- Job: carries the rear ends of two guide rods beneath a 1.5 mm steel floor, and the carriage's home switch.
- Datum: midline, floor's underside, and the carriage's rear face when parked.
- Floor: stiff only near its folded skirts, 193 mm either side of the midline; drilled to suit.
- Rods: 8 f7, 40 mm either side, 17.5 mm below the floor, ending 11 mm behind the datum face. The right one locates; the left settles by 0.3 mm each way before it is locked from below.
- Carriage: overshoots by 0.5 mm.
- An arm on it, 47 mm wide, passes rearwards between 2.4 and 5.5 mm below the floor.
- Its motor, 42.3 mm wide, comes to 17 mm behind the datum face; its connector passes 30 mm below the floor.
- Switch: M5 × 0.5 barrel, facing a steel pin 28 mm right of the midline at rod height, 1 mm away when parked.
- Load: 62 N down, on the rods.
- 300 a year.

The floor can't take 62 N in the middle of its span without sagging, so the bar reaches out to where the skirts stiffen it. It is 330 mm long, with M3 threads at 158 mm and at 46 mm from the middle. Carried by the outer screws alone, 31 N a side with a lever of 118 mm gives 3.7 N m.

The arm needs a way through the top edge: a notch 52 mm wide and 6.5 mm deep, with 3.5 mm corner radii. It clears the arm by 1 mm below. The section left there is 10 × 19 mm, and the stress in it is 3700 / 600 = 6 MPa. The rods' seats weaken the bar a little more, still far below what the alloy bears.

I mill it from 6061-T6, outline and rod seats in one clamping. The right seat is 8.02 mm round; the left is 0.6 mm wider. M4 set screws enter from below, which puts the lower face 8 mm under the rods and clear of the connector. The 10 mm thickness leaves 1 mm to the parked carriage, so a switch set flush in its thread has its distance.

The part in CadQuery (millimetres):

```python
"""Rear bar. Takes the load on the rods' rear ends out toward the floor's skirts.

x = 0 is the midline, y = 0 the bar's front face, 1 behind the parked carriage's rear face, and z = 0 the bar's lower face, 25.5 below the floor's underside.
FLOOR_Z (the floor's top), ROD_Z and BAR_Z are heights above the bench.
"""

import cadquery as cq

SHEET = 1.52
FLOOR_Z = 62
ROD_X = 40
ROD_Z = 43
BAR_T = 10
BAR_Z = 35
BAR_H = FLOOR_Z - SHEET - BAR_Z
REAR_BAR_HALF = 165
BAR_SENSOR_X = 28
REAR_BAR_XS = (-158, -46, 46, 158)  # their screws
THREADS = {2: (0.4, 2.4), 2.5: (0.45, 2.9), 3: (0.5, 3.4), 4: (0.7, 4.5), 5: (0.8, 5.5), 6: (1, 6.6), 8: (1.25, 9)}
SENSOR_D = 5
LEAD_IN = 0.4


def tapped(places, d, depth):
    """Blind threads, drilled two pitches deeper."""
    top = cq.Workplane("XY", origin=(0, BAR_T / 2, BAR_H)).pushPoints(places)
    thread = top.circle(d / 2).extrude(-depth)
    drill = top.circle((d - THREADS[d][0]) / 2).extrude(-depth - 2 * THREADS[d][0])
    return thread.union(drill)


BAR_NOTCH, ROD_SEAT, BAR_THREAD = (26, 6.5), 8.02, 7.5
ROD_SHIFT = 0.3  # each way


def rod_bar(half, threads):
    bar = (
        cq.Workplane("XZ")
        .center(0, BAR_H / 2)
        .rect(2 * half, BAR_H)
        .extrude(-BAR_T)
    )
    seat = cq.Workplane("XZ").center(ROD_X, ROD_Z - BAR_Z).circle(ROD_SEAT / 2).extrude(-BAR_T)
    # The left rod's seat: the rod takes its distance from the carriage before its screw locks it
    slot = (
        cq.Workplane("XZ")
        .center(-ROD_X, ROD_Z - BAR_Z)
        .slot2D(2 * ROD_SHIFT + ROD_SEAT, ROD_SEAT)
        .extrude(-BAR_T)
    )
    bar = bar.cut(seat).cut(slot).edges("%CIRCLE").chamfer(LEAD_IN)
    rod_threads = (
        cq.Workplane("XY", origin=(0, BAR_T / 2, 0))
        .pushPoints([(-ROD_X, 0), (ROD_X, 0)])
        .circle(4 / 2)
        .extrude(ROD_Z - BAR_Z)
    )
    return bar.cut(rod_threads).cut(tapped([(x, 0) for x in threads], 3, BAR_THREAD))


notch = (  # the motor arm passes
    cq.Workplane("XY", origin=(0, BAR_T / 2, BAR_H - BAR_NOTCH[1]))
    .box(2 * BAR_NOTCH[0], BAR_T, BAR_NOTCH[1], centered=(True, True, False))
    .edges("|Y and <Z")
    .fillet(3.5)
)
sensor = cq.Workplane("XZ").center(BAR_SENSOR_X, ROD_Z - BAR_Z).circle(SENSOR_D / 2).extrude(-BAR_T)

result = rod_bar(REAR_BAR_HALF, REAR_BAR_XS).cut(notch).cut(sensor)
```
